This clear pane covers the digits and keys on a mower's control panel. It lies in a recess 1.2 mm deep and 88.4 mm long, 76.4 mm wide at the rear and 78.4 mm at the front, with corner radii of about 11 and 3 mm. Under it the panel is open over 66 x 78 mm, which leaves a ledge of 4 to 6 mm all round. A printed film, 0.2 mm thick, goes on top and should end flush with the panel. Five keys stand in a row, 11.5 mm apart, centred 26 mm from the rear edge; their tops rise 0.6 mm above the recess's floor and are pressed through the film. The digits end 0.6 mm below that floor. Sun, rain and thumbs are to be expected, and 15,000 panes a year.

A flat pane needs no mould. I cut it from 1 mm polycarbonate sheet on a steel-rule die, which suits both the outline and the volume. Polycarbonate doesn't shatter under a thumb, but the plain grade yellows in the sun, so I chose a UV-stabilised sheet. Its 1 mm plus the film fills the recess exactly. The outline leaves 0.2 mm all round, and the ledge gives room for adhesive. The depth doesn't: on tape of 0.1 mm the film would end 0.1 mm proud of the panel. So I ask the panel's designer to make the recess 1.3 mm deep, which tape, pane and film fill flush. With the keys where they are, their tops still end 0.4 mm under the film.

The keys would touch a closed pane, and a pane that stiff couldn't pass on a press anyway. So I cut one slot of 59.5 x 14 mm round all five. One slot also makes a simpler die than five holes. In the slot the key tops end 0.4 mm under the film, so the film flexes only slightly before a key answers. The pane stays whole over the digits and supports the film there.

The part in build123d (millimetres):

```python
"""Display window. y runs forward, with the rear edge at y = -30; z runs up from the underside."""

import math
from build123d import *

WINDOW_PLAN = [(38, -30, 11), (39, 58, 3)]
WINDOW_T = 1  # UV-stabilised polycarbonate sheet, laid on 0.1 tape
KEY_Y, KEY_PITCH = -4, 11.5  # five keys under the film


def both(half):
    """A whole outline from its right half."""
    return [*half, *((-p[0], *p[1:]) for p in half[::-1] if p[0])]


def span(x0, x1, y0, y1, r=0):
    return [(x0, y0, r), (x1, y0, r), (x1, y1, r), (x0, y1, r)]


def about(x, y, w, h, r=0):
    return span(x - w / 2, x + w / 2, y - h / 2, y + h / 2, r)


def tan(angle):
    return math.tan(math.radians(angle))


def corner(before, here, after):
    """The ways into and out of a corner, its turn to the left, and the way that halves it."""
    come, go = (here - before).normalized(), (after - here).normalized()
    return come, go, math.atan2(come.cross(go).Z, come.dot(go)), Vector(-come.Y - go.Y, come.X + go.X).normalized()


def drawn_in(points, inset):
    """The corners (x, y, radius) of an outline, anticlockwise and drawn in by inset."""
    corners = [(Vector(p[0], p[1]), p[2] if len(p) > 2 else 0) for p in points]
    if sum(a[0].cross(b[0]).Z for a, b in zip(corners, corners[1:] + corners[:1])) < 0:
        corners.reverse()
    moved = []
    for k, (here, r) in enumerate(corners):
        _, _, turn, inward = corner(corners[k - 1][0], here, corners[(k + 1) % len(corners)][0])
        here = here + inward * (inset / math.cos(turn / 2))
        moved.append((here.X, here.Y, max(r - math.copysign(1, turn) * inset, 0.3) if r else 0))
    return moved


def outline(points, z=0, inset=0, slope=0, at=Plane.XY):
    """A sketch through corners (x, y, radius), drawn in by inset, on the plane z + slope * y."""
    corners = drawn_in([(p[0], p[1] * math.hypot(1, slope), *p[2:]) for p in points], inset)
    runs = []
    for k, (x, y, r) in enumerate(corners):
        here = Vector(x, y)
        come, go, turn, inward = corner(Vector(corners[k - 1][:2]), here, Vector(corners[(k + 1) % len(corners)][:2]))
        leg = r * math.tan(abs(turn) / 2)
        runs.append([here - come * leg, here + inward * math.copysign(r / math.cos(turn / 2) - r, turn), here + go * leg] if r else [here])
    edges = []
    for run, after in zip(runs, runs[1:] + runs[:1]):
        edges += [Edge.make_three_point_arc(*run)] if len(run) > 1 else []
        edges.append(Edge.make_line(run[-1], after[0]))
    tilted = Plane((0, 0, z), x_dir=(1, 0, 0), z_dir=(0, -slope, 1))
    return Face(Wire(edges)).moved(at.location * tilted.location)


def through(*sketches):
    """A ruled loft whose flat sides are true planes."""
    sides = Solid.make_loft([s.outer_wire() for s in sketches], ruled=True).faces()
    return Solid(Shell([Face(f.outer_wire()) if f.geom_type != GeomType.PLANE and f.is_planar else f for f in sides]))


def prism(points, z0, z1, draft=0, inset=0, at=Plane.XY):
    """The outline at z0, raised to z1 and narrowing by the draft."""
    if not draft:
        return Solid.extrude(outline(points, z0, inset, at=at), at.z_dir * (z1 - z0))
    return through(outline(points, z0, inset, at=at), outline(points, z1, inset + abs(z1 - z0) * tan(draft), at=at))


def cut(solids):
    add(solids, mode=Mode.SUBTRACT)


KEY_SLOT = about(0, KEY_Y, 5 * KEY_PITCH + 2, 14, 6)

with BuildPart() as window:
    extrude(outline(both(WINDOW_PLAN)), WINDOW_T)
    cut(prism(KEY_SLOT, -1, WINDOW_T + 1))  # the keys stand in it, 0.4 under the film

result = window.part
```
